At the top of each leg of a motion platform, the cylinder rod must be hinged to a joint that hangs from the moving deck.

The joint offers an eye 37 mm wide over its bushes, with a 24 mm radius. It continues as a flat stem 48 mm wide, then as a round post of 48 mm from 38 mm off the pin. The pin is 20 mm in diameter, with circlips whose inner faces are 72.2 mm apart. The eye swings from in line with the rod to nearly square to it.

The rod ends in an M27 x 2 stud, 32 mm long, on a flat collar 80 mm from the pin.

Loads: 8.1 kN push or pull, and 14 N m of twist about the rod, which must not unscrew the stud. Make 180 a year, for indoor use.

This is a fork with a thread in its back, milled from a C45 block 72 x 55 x 105 mm and blackened. The outline and the pin's bore are cut while the block is solid, so the bore runs true through both ears. Then the 37.2 mm fork is opened.

The fork's throat lies 34 mm behind the pin. When the eye stands square to the rod, its stem reaches 24 mm back, so 10 mm stays free. At the other end the ears stop 25 mm past the pin with 12 mm chamfers. Their farthest corner is then about 30 mm from the pin and swings clear of the post at 38 mm.

Each ear has 35 x 17.4 = 609 mm² beside the pin, so half of 8.1 kN gives 7 MPa. The thread runs from the back through to the throat, 46 mm, longer than the stud, so the collar seats first. An M6 set screw from the side locks the stud against the twist.

The model, in build123d:

```python
"""Rod clevis. z = 0 at its pin."""

from build123d import *

PIN_BORE = 20
FORK_W, FORK_GAP = 72, 37.2
END_THREAD = 27
CLEVIS_H, CLEVIS_BACK, CLEVIS_TIP, CLEVIS_THROAT, CLEVIS_CUT, CLEVIS_LOCK_AT = 55, 80, 25, 34, 12, 16
UP = (Align.CENTER, Align.CENTER, Align.MIN)
CUT = Mode.SUBTRACT


def disc(d, z0, z1, mode=Mode.ADD):
    with Locations((0, 0, z0)):
        Cylinder(d / 2, z1 - z0, align=UP, mode=mode)


def bore(d, z0, z1, at=((0, 0),)):
    with Locations(*at):
        disc(d, z0, z1, CUT)


def slab(x0, x1, y0, y1, z0, z1, mode=Mode.ADD):
    with Locations((x0, y0, z0)):
        Box(x1 - x0, y1 - y0, z1 - z0, align=Align.MIN, mode=mode)


def cross_hole(d, start, way, depth):
    with Locations(Plane(start, z_dir=way)):
        Cylinder(d / 2, depth, align=UP, mode=CUT)


def rims(piece, *places, axis=Axis.Z):
    """The circular edges of these (diameter, place along the axis)."""
    return [edge for edge in piece.edges().filter_by(GeomType.CIRCLE) if any(abs(2 * edge.radius - d) < 0.005 and abs(edge.arc_center.dot(axis.direction) - at) < 0.005 for d, at in places)]


def pin_bore(piece, z):
    """The reamed bore through both ears of a fork."""
    cross_hole(PIN_BORE, (-FORK_W / 2, 0, z), (1, 0, 0), FORK_W)
    chamfer(rims(piece, (PIN_BORE, -FORK_W / 2), (PIN_BORE, FORK_W / 2), axis=Axis.X), 0.5)


with BuildPart() as clevis:
    slab(-FORK_W / 2, FORK_W / 2, -CLEVIS_H / 2, CLEVIS_H / 2, -CLEVIS_BACK, CLEVIS_TIP)
    chamfer(clevis.edges().filter_by(Axis.X).group_by(Axis.Z)[-1], CLEVIS_CUT)
    slab(-FORK_GAP / 2, FORK_GAP / 2, -CLEVIS_H, CLEVIS_H, -CLEVIS_THROAT, CLEVIS_TIP, CUT)
    bore(END_THREAD, -CLEVIS_BACK, -CLEVIS_THROAT)
    cross_hole(6, (0, CLEVIS_H / 2, CLEVIS_LOCK_AT - CLEVIS_BACK), (0, -1, 0), CLEVIS_H / 2)
    pin_bore(clevis, 0)

result = clevis.part
```
